We need one pin that does three jobs in the end stop of a robot's turning base. A loose steel lever, 50 mm thick with a 50 mm bore, swings on one pin and strikes two others. A fourth hangs under the turning part, carries a sprung sleeve (70 outside, 48 inside, 50 long) and pushes the lever.

Take the mounting face as datum. Each seat has a 50 H7 bore, 22 deep, and six M12 threads, 24 deep, on an 82 circle. The lever lies from 25 to 75 above the face and must turn freely, yet stay on its pin.

In a runaway the lever presses on a post with 160 kN, spread over its thickness. The post must not yield, because only the lever is replaced afterwards. Indoors, dusty. 240 a year.

The 160 kN acts 50 mm above the seat, so bending at the root decides the pin. At 25 mm, where the working diameter of 49.9 begins, the moment is 160 kN × 25 mm = 4.0 kN m. That gives 328 MPa, which calls for 42CrMo4 rather than plain steel.

A 110 mm flange, 22 thick, spreads the tilting moment of 8 kN m. The most loaded M12 screw then takes about 33 kN. The screw heads are sunk 13 mm, clear of the lever. A 20 mm spigot in the seat's bore takes the side force, so the screws don't shear.

A 60 mm collar lifts the lever to 25 mm. The pin ends at 75.5, half a millimetre above the lever, so a plate screwed to its M16 thread keeps the lever on without clamping it. The 0.1 mm play in the bore lets it swing.

The piece is round, so it is turned from bar; only the flange's screw holes need the mill.

CAD program (CadQuery, mm):

```python
"""Stop pin."""

import cadquery as cq

PITCH = {3: 0.5, 4: 0.7, 5: 0.8, 6: 1, 8: 1.25, 10: 1.5, 12: 1.75, 16: 2, 20: 2.5, 24: 3}
CLEARANCE = {3: 3.4, 4: 4.5, 5: 5.5, 6: 6.6, 8: 9, 10: 11, 12: 13.5, 16: 17.5, 20: 22}
COUNTERBORE = {6: 11, 8: 15, 10: 18, 12: 20, 16: 26, 20: 33}
SLIP = 0.04  # clearance as drawn; the spigot is turned to 50 h7 (49.975 to 50.000), and its seat is gauged to H7 on the machine

LEVER_THICK = 50
STOP_PIN_D = 50
STOP_PLAY = 0.1
STOP_FLANGE_D, STOP_FLANGE, STOP_COLLAR = 110, 22, 25
STOP_SCREW_CIRCLE, STOP_SCREW_COUNT = 82, 6
STOP_PIN_END = STOP_COLLAR + LEVER_THICK + 0.5

chamfer = 0.5
screw = 12
thread, thread_depth, lead = 16, 34, 0.5

spigot = (
    cq.Workplane("XY", origin=(0, 0, -20))
    .circle((STOP_PIN_D - SLIP) / 2)
    .extrude(20)
    .faces("<Z").edges().chamfer(chamfer)
)

flange = (
    cq.Workplane("XY")
    .circle(STOP_FLANGE_D / 2)
    .extrude(STOP_FLANGE)
    .edges("%CIRCLE").chamfer(chamfer)
    .faces(">Z").workplane()
    .polarArray(STOP_SCREW_CIRCLE / 2, 0, 360, STOP_SCREW_COUNT)
    .cboreHole(CLEARANCE[screw], COUNTERBORE[screw], 13)
)

collar = (
    cq.Workplane("XY", origin=(0, 0, STOP_FLANGE))
    .circle(60 / 2)
    .extrude(STOP_COLLAR - STOP_FLANGE)
    .faces(">Z").edges().chamfer(chamfer)
)

pin = (
    cq.Workplane("XY", origin=(0, 0, STOP_COLLAR))
    .circle((STOP_PIN_D - STOP_PLAY) / 2)
    .extrude(STOP_PIN_END - STOP_COLLAR)
    .faces(">Z").edges().chamfer(chamfer)
)

# M16 thread with its lead-in chamfer, over the deeper core hole
result = (
    flange.union(spigot).union(collar).union(pin)
    .faces(">Z").workplane(origin=(0, 0, STOP_PIN_END))
    .hole(thread - PITCH[thread], thread_depth + 2 * PITCH[thread])
    .faces(">Z").workplane(origin=(0, 0, STOP_PIN_END))
    .cskHole(thread, thread + 2 * lead, 90, thread_depth)
)
```
